A robot that creeps past the end of its turn while being taught should land softly, with about 13 J to absorb, before steel meets steel. The cushion sits on a steel cap with a flange of 46 mm, round a central boss 30 mm across and 10 mm high, and a flat-faced slider comes at it along the same axis. The channel round it is 50.5 mm wide, with its floor 24 mm below the axis. Dust and 0 to 45 °C are normal there; 3,000 are needed each year.

A flat ring is all this needs, so it can be cut from urethane rubber sheet of 90 Shore A. The outside matches the 46 mm flange, and the bore of 30.5 mm slips over the boss, which centres it while the adhesive sets.

Thickness is the real choice. At 15 mm the ring stands 5 mm above the boss. Stopping 13 J within 3 mm means a mean force of 4.3 kN. The force climbs from nothing, so its peak is at least twice that, 8.7 kN; on the ring's 930 mm² that is 9.3 MPa, which hard urethane should take, though it is still to be tested.

Rubber keeps its volume, so the ring bulges as it shortens. There is only 1 mm to the channel's floor, and a deep squeeze will press the rim against it. That stiffens the cushion towards the end of its stroke, which I accept.

The part in OpenSCAD (millimetres):

```openscad
// Turn buffer.

$fn = 96;

eps = 0.01;

crush_boss_d = 30;
crush_flange_d = 46;
turn_buffer = 15;

module turn_buffer_blank() {
    difference() {
        circle(d = crush_flange_d);
        circle(r = crush_boss_d / 2 + 0.25);
    }
}

linear_extrude(turn_buffer)
    turn_buffer_blank();
```
